Over one shoulder of a toy robot stands a horn that sweeps outward and up, and turns on a single upright M4 screw whose nut, 7 mm across flats, sits on top of it. Its seat is a flat bracket base reaching 4.7 mm outward from the screw; an arm guard below it has its top edge 13 mm outward from the screw and 2.5 mm above the seat, and must not be touched; before the horn is turned, the arm is lowered and the guard swung down by 10°. A fall may bend the horn but a child must be able to straighten it, and the kit's ready-made flat strips (9.5 mm wide, 4.2 mm holes at 10 mm pitch) may be used; 30,000 a year.

A five-hole strip has the length for a horn, so its blank comes from an existing die and only the curving is new.

The first bend starts 4.1 mm from the screw, just beyond the nut's corners at 4.04 mm. It turns up 29° at 15 mm radius. At 13 mm out the underside is then 2.7 mm above the seat, which clears the guard's 2.5 mm edge, though closely, and only while the horn points straight outward: turned by 4°, its side edge would meet the guard, so the guard is swung down first. A second bend of 36° at the same radius, from 25 mm on, gives the upward sweep. The tip ends about 34 mm out and 25 mm up.

In 0.75 mm steel DC01 a section through a hole takes a set at 105 N mm. At the second hole, 24 mm inward of the tip, that is 105 / 24 = 4.4 N pressing down on the tip. It kinks in a fall, and a hand bends it back. The strip is curved on a multi-slide, tumbled and nickel plated.

The part in OpenSCAD (millimetres):

```openscad
/* Horn. */

$fn = 96;

PITCH = 10;
HOLE = 4.2;
T = 0.75;  // every sheet piece, gauge
STRIP_W = 9.5;
HORN_HOLES = 5;
HORN_BENDS = [[4.1, 29, 15], [25, 36, 15]];  // each bend: where it starts, angle, inside radius

BEND_STEPS = 24;  // facets in each bend
EPS = 0.01;

function k_factor(radius) = radius <= T ? 0.38 : radius <= 3 * T ? 0.43 : 0.5;

// The length of flat strip that goes into a bend.
function allowance(angle, radius) = angle * PI / 180 * (radius + k_factor(radius) * T);

// A place is [x, z, slope]; these move it straight on, or round an arc toward +z.
function ahead(p, d) = [p[0] + d * cos(p[2]), p[1] + d * sin(p[2]), p[2]];
function around(p, turn, r) = [
    p[0] + r * (sin(p[2] + turn) - sin(p[2])),
    p[1] + r * (cos(p[2]) - cos(p[2] + turn)),
    p[2] + turn
];

// The place on a bent strip's underside, s along its blank.
function along(s, bends, i = 0, done = 0, place = [0, 0, 0]) =
    i == len(bends) || s <= bends[i][0]
    ? ahead(place, s - done)
    : let (
        start = bends[i][0], angle = bends[i][1], radius = bends[i][2],
        length = allowance(angle, radius),
        used = min(s - start, length)
    )
    along(s, bends, i + 1, start + used,
          around(ahead(place, start - done), angle * used / length, radius + T));

function point(s, height, bends) =
    let (p = along(s, bends))
    [p[0] - height * sin(p[2]), p[1] + height * cos(p[2])];

// The section of a bent sheet between two places along its blank.
module side_view(first, last, bends) {
    marks = [
        first,
        for (b = bends, k = [0 : BEND_STEPS]) b[0] + allowance(b[1], b[2]) * k / BEND_STEPS,
        last
    ];
    polygon([
        for (s = marks) point(s, 0, bends),
        for (i = [len(marks) - 1 : -1 : 0]) point(marks[i], T, bends)
    ]);
}

module place_along(s, bends) {
    p = along(s, bends);
    translate([p[0], 0, p[1]]) rotate([0, -p[2], 0]) children();
}

// What lies outside a round end that points toward +x.
module end_cutter(width) {
    linear_extrude(4 * T, center = true)
        difference() {
            translate([0, -width]) square([width, 2 * width]);
            circle(d = width);
        }
}

// A strip along x with round ends about its first and last hole, bent toward +z.
module bent_strip(holes, bends, width = STRIP_W) {
    first = holes[0];
    last = holes[len(holes) - 1];
    reach = width / 2 + EPS;
    difference() {
        rotate([90, 0, 0])
            linear_extrude(width, center = true)
                side_view(first - reach, last + reach, bends);
        place_along(first, bends) rotate([0, 0, 180]) end_cutter(width);
        place_along(last, bends) end_cutter(width);
        for (s = holes)
            place_along(s, bends) cylinder(d = HOLE, h = 4 * T, center = true);
    }
}

function row(count, pitch = PITCH, first = 0) = [for (k = [0 : count - 1]) first + k * pitch];

bent_strip(row(HORN_HOLES), HORN_BENDS);
```
